- Keeps leaked solvent away from the greased springs and bearing of a hand-turned valve.
- Datum: a flat ring face, bore 20 mm, on which the seal rests. The solvent comes from this side, without pressure, as the space is vented.
- Outside: a fixed bore of 23.00 mm, with a lead-in at the datum.
- Inside: a steel journal of 17.96 mm that turns 60° to and fro. Its full diameter begins 1.3 mm above the datum.
- Above: a bearing ring 1.5 mm long, then a shoulder of the shaft 4.5 mm above the datum, which comes up to 0.5 mm nearer as the valve wears.
- Must add little drag to a hand movement of about 1 N m.
- Water, alcohols and acetonitrile; 4 to 80 °C.
- Yearly need: 3,000.

Only the side facing the datum meets solvent, and it must resist acetonitrile with low friction. That points to PTFE. PTFE has little spring of its own, so the seal is a cup whose lips are kept apart by a bought 19 × 1.5 mm O-ring. The open side faces away from the solvent, so the rubber stays dry.

- It is turned from rod, 2.5 mm long. With the 1.5 mm bearing ring, that leaves the 0.5 mm the shoulder needs.
- The groove is 1.35 mm wide for the 1.5 mm cord and 1.9 mm deep, over a 0.6 mm floor.
- The lips press 0.10 mm into the bore and 0.08 mm onto the journal, per side. They press hardest on a 0.7 mm band, 1.3 to 2.0 mm above the datum, where the journal is full size.
- The heel clears both walls, so it adds no drag.

CAD program (CadQuery, mm):

```python
"""Isolation seal. A U-cup whose lips an O-ring keeps spread; its open side faces up, away from the solvent, so only PTFE meets a leak.

z = 0 is the open side; the heel rests on the datum at z = -2.5.
"""

import cadquery as cq

STOP_BORE_D = 23
JOURNAL_D = 18
ISOLATION_L = 2.5
LIP_FROM, LIP_TO, LIP_FLARE, HEEL_PLAY, LIP_GROOVE_W, LIP_GROOVE_DEPTH = 0.5, 1.2, 0.1, 0.05, 1.35, 1.9
LIP_GROOVE_D = (JOURNAL_D + STOP_BORE_D) / 2


def lip(d, side):
    """A flank of the isolation seal, from its open side to its heel, as (radius, z). side: 1 outside, -1 inside."""
    clear, tight = d / 2 - side * HEEL_PLAY, d / 2 + side * LIP_FLARE
    return [(clear, 0), (tight, -LIP_FROM), (tight, -LIP_TO), (clear, -LIP_GROOVE_DEPTH), (clear, -ISOLATION_L)]


groove = (
    cq.Workplane("XY")
    .circle((LIP_GROOVE_D + LIP_GROOVE_W) / 2)
    .circle((LIP_GROOVE_D - LIP_GROOVE_W) / 2)
    .extrude(-LIP_GROOVE_DEPTH)
)

seal = (
    cq.Workplane("XZ")
    .polyline([*lip(STOP_BORE_D, 1), *lip(JOURNAL_D, -1)[::-1]])
    .close()
    .revolve(360, (0, 0, 0), (0, 1, 0))
    .cut(groove)
)

result = seal
```
